When a motor's holding brake closes, springs press its lined disc against this plate with 198 N. The plate must stay put and take half of the torque, 1.9 N m.

Measure from its friction face, rearward. The lining that bears on it is 45 to 51.8 across. Three steel spacers, 6.2 across on a 59 circle, end at that face; M3 screws pass through them and clamp the plate from behind, with heads 5.5 across and 3 high. The housing's wall stands at 5.8, and its bearing boss, 42 across, comes forward to 1.8. The housing is 67.4 across inside at this plate. A splined hub, 32 across, turns in the middle. It is dry in there, with some dust. Plan for 20,000 a year.

The room behind sets this plate. Screw heads of 3 under a wall at 5.8 allow 2.8 mm at most, and I use 2.4, which leaves 0.4. The bearing boss reaches 0.6 mm into that thickness, so the plate is a ring: its 44 mm bore clears the boss by 1 mm and still backs the whole lining, which starts at 45.

Outside it is 66, 0.7 mm clear of the housing all round. Three slots 3.2 wide, open at the rim, take the M3 screws. Each is clamped between a spacer and a screw head, and that grip carries the torque.

The plate is stamped from S235 and zinc-plated against rust, then ground on the friction face alone. The lining needs bare steel, because zinc would smear and change the friction.

CAD program (CadQuery, mm):

```python
"""Fixed plate."""

import cadquery as cq

BRAKE_ANGLE = 75
BRAKE_D = 66
BRAKE_PCD = 59
FIXED_T = 2.4
FIXED_BORE = 44
SPACER_BORE = 3.2


def ring(outer, bore, thickness):
    return cq.Workplane("XY").circle(outer / 2).circle(bore / 2).extrude(thickness)


def brake_plate(bore, fork, thickness):
    """A disc with three forks of that width."""
    forks = (
        cq.Workplane("XY")
        .polarArray(BRAKE_PCD / 2 + 4, BRAKE_ANGLE + 60, 360, 3)
        .slot2D(8 + fork, fork)
        .extrude(thickness)
    )
    return ring(BRAKE_D, bore, thickness).cut(forks)


result = brake_plate(FIXED_BORE, SPACER_BORE, FIXED_T)
```
